A gas cylinder lies on its side on a truck skid, and a clamp at its neck pushes it down and back. Design what it is pushed against.

Use the top of the fork tunnel behind the cylinder as height datum, and the tunnel's front edge as datum along the skid. The tunnel is a flat-topped steel box 270 mm wide in that direction, its edges rounded to an 8 mm radius. The cylinder is 229 mm in diameter, its axis 126.8 mm up, and its flat base, with a 25 mm corner radius, stands 45 mm ahead of the tunnel's edge. Cylinders can be 1 % over size. They slide in from the front when changed, without tools at this end, and this end must not be able to jump up on rough ground.

A full cylinder weighs 60 kg. In a 1 g stop it presses back with 600 N. Each unit has two cylinders, so we need 120 stops a year. They stand in the weather.

The stop must hold the base in two directions and let the cylinder slide in, so one strip folded twice is enough: a foot, an upright and a lip. It is 6.35 mm S235, 76 mm wide, laser cut, folded with an 8 mm inside radius, welded to the tunnel and painted.

The upright's face stands at the cylinder's base, 45 mm ahead of the tunnel. The foot is therefore 105 mm long, and 60 mm of it reaches over the tunnel: 52 mm lies on the flat, behind the rounded edge.

The lip reaches 50 mm forward over the cylinder, past its rounded corner. Its underside is 4 mm above a nominal cylinder. One that is 1 % over size rises about 2.5 mm on vee supports, so it still slides under.

The 600 N acts about 124 mm above the foot: 74 Nm on 76 x 6.35²/6 = 511 mm³, or 145 MPa. S235 yields at 235 MPa.

CAD program (CadQuery, mm):

```python
"""Base stop.

z = 0 is the top of the fork tunnel. x = 0 is the upright's front face, 45 mm ahead of the tunnel's front edge, and X points back.
DECK and CYL_Z are heights above the skid's underside.
"""

import cadquery as cq

T5 = 4.76
T6 = 6.35
BEND_R = 8
DECK = 102
FORK_TOP = DECK - T5
CYL_D = 229
CYL_Z = 224
STOP_W, STOP_FOOT, STOP_LIP, STOP_GAP = 76, 105, 50, 4  # the gap takes a cylinder 1 % over size

lip = CYL_Z + CYL_D / 2 - FORK_TOP + STOP_GAP  # underside of the lip
top = lip + T6
outer_r = BEND_R + T6

result = (
    cq.Workplane("XZ")
    .moveTo(STOP_FOOT, 0)
    .lineTo(outer_r, 0)
    .tangentArcPoint((0, outer_r), relative=False)
    .lineTo(0, lip - BEND_R)
    .tangentArcPoint((-BEND_R, lip), relative=False)
    .lineTo(-STOP_LIP, lip)
    .lineTo(-STOP_LIP, top)
    .lineTo(T6 - outer_r, top)
    .tangentArcPoint((T6, top - outer_r), relative=False)
    .lineTo(T6, T6 + BEND_R)
    .tangentArcPoint((T6 + BEND_R, T6), relative=False)
    .lineTo(STOP_FOOT, T6)
    .close()
    .extrude(STOP_W / 2, both=True)
)
```
